- The towing point at the stern of a 345 kg amphibious robot that carries up to 270 kg.
- It lies against the underside of an 8 mm aluminium shelf. Datum: that underside, at the centre of an M16 pin that comes down through the shelf.
- The pin reaches 38 below the datum and takes a lock nut 20 high, which also clamps this part.
- The shelf has two countersunk 9 mm holes, 55 to either side and 8 ahead of the pin. Its rear edge is 20 behind the pin.
- A tow shackle needs a 20 mm hole, clear of the shelf's edge. The shackle and its loose pin each hang on a lanyard with an eye for an M6 screw.
- Pull: the laden robot hauled up a 30° bank, 615 × 9.81 × 0.5 = 3.0 kN.
- Wet, muddy use; 60 a year.

A flat plate does the whole job, so it is laser-cut from 15 mm 6061, tapped, tumbled and anodised. With the 20 mm nut below it, 15 mm uses 35 of the pin's 38.

The shackle's hole is centred 45 behind the pin, which puts its front edge 15 mm clear of the shelf. Behind it remain 11 mm of metal: 3,017 / (2 × 11 × 15) = 9 MPa in shear, low for this alloy.

The shackle itself needs that room. The 19 mm pin that suits this hole comes with eyes about 40 across, which reach 20 from the hole's centre. With the hole 35 behind the M16 pin, the shelf's edge would be only 15 away, and the upper eye about 5 mm short of room. At 45 the eye has 5 mm to spare, and the tongue ends at 66.

The eye must also clear the robot's differential bar, which swings on the same M16 pin, just above the shelf, with its rear face 21 from the pin's axis. At the bar's full swing of 12.5°, an eye that has lifted off the plate keeps 45 × cos 12.5° − 21 − 20 = 3 mm.

The plate is 150 wide to reach two M8 threads under the shelf's holes. Those screws stop it turning about the pin when the pull comes from one side. From there it narrows to a tongue, so the shackle can swing.

The slanting rear edges each take an M6 thread for a lanyard, 58 from the middle. In 15 mm of thickness that leaves 4.5 on either side of the screw.

The model, in build123d:

```python
"""Hitch. Two screws in its rear edge take the lanyards of a shackle and its pin.

The origin is on the M16 pin's axis in the hitch's underside, 15 below the brief's datum; +y is forward and +z up.
"""

from math import acos, sin, tan
from build123d import *

PITCH = {3: 0.5, 4: 0.7, 5: 0.8, 6: 1, 8: 1.25, 10: 1.5, 12: 1.75, 16: 2}
HITCH_T = 15
HITCH_SCREWS = [(-55, 8), (55, 8)]
LANYARD_X = 58


def both(points):
    """The right half of an outline or a pattern, and its mirror image."""
    return [*points, *[(-p[0], *p[1:]) for p in points[::-1] if p[0]]]


def outline(corners, plane=Plane.XY):
    """A closed sketch through corners (x, y) or (x, y, radius)."""
    runs = []
    for k, corner in enumerate(corners):
        p = Vector(*corner[:2])
        a, b = ((Vector(*corners[j % len(corners)][:2]) - p).normalized() for j in (k - 1, k + 1))
        r, opening = (corner[2] if len(corner) > 2 else 0), acos(max(-1, min(1, a.dot(b)))) / 2
        runs.append([p + a * (r / tan(opening)), p + (a + b).normalized() * (r / sin(opening) - r), p + b * (r / tan(opening))] if r else [p])
    with BuildSketch(plane) as sketch:
        with BuildLine():
            for run, following in zip(runs, runs[1:] + runs[:1]):
                if len(run) > 1:
                    ThreePointArc(*run)
                if (run[-1] - following[0]).length > 1e-6:
                    Line(run[-1], following[0])
        make_face()
    return sketch.sketch


def discs(points, d, plane=Plane.XY):
    with BuildSketch(plane) as sketch:
        with Locations(*points):
            Circle(d / 2)
    return sketch.sketch


def facing(origin, way, x_dir=(0, 0, 1)):
    return Plane(origin, x_dir=x_dir, z_dir=way)


def cut(sketch, depth):
    """Cuts a sketch into the part from the face that it lies on."""
    extrude(sketch, -depth, mode=Mode.SUBTRACT)


def drill(points, d, depth, plane):
    cut(discs(points, d, plane), depth)


def tap(points, m, depth, plane):
    """Blind threads, with the tap drill running two pitches on."""
    drill(points, m, depth, plane)
    drill(points, round(m - PITCH[m], 1), depth + 2 * PITCH[m], plane)


def plate(shape, t, windows=(), holes=()):
    """A flat piece: its outline, windows, and holes as (points, diameter)."""
    with BuildPart() as part:
        extrude(shape, t)
        for window in [*windows, *[discs(points, d) for points, d in holes]]:
            extrude(window, t, mode=Mode.SUBTRACT)
    return part.part


def between(a, b, share):
    return a[0] + (b[0] - a[0]) * share, a[1] + (b[1] - a[1]) * share


HITCH = [(75, 30, 8), (75, -18, 10), (26, -30, 10), (18, -66, 14)]
HITCH_EDGE = Vector(*HITCH[1][:2]) - Vector(*HITCH[2][:2])
LANYARD_AT = between(HITCH[2], HITCH[1], (LANYARD_X - HITCH[2][0]) / HITCH_EDGE.X)
LANYARD_FACES = [facing((way * LANYARD_AT[0], LANYARD_AT[1], HITCH_T / 2), (way * HITCH_EDGE.Y, -HITCH_EDGE.X, 0)) for way in (1, -1)]

with BuildPart() as part:
    # The shackle's hole is 45 back, so that eyes 40 across clear the shelf, which ends 20 back, and the bar above it
    add(plate(outline(both(HITCH)), HITCH_T, holes=[([(0, 0)], 16.5), ([(0, -45)], 20), (HITCH_SCREWS, 8)]))
    for face in LANYARD_FACES:
        tap([(0, 0)], 6, 12, face)

result = part.part
```
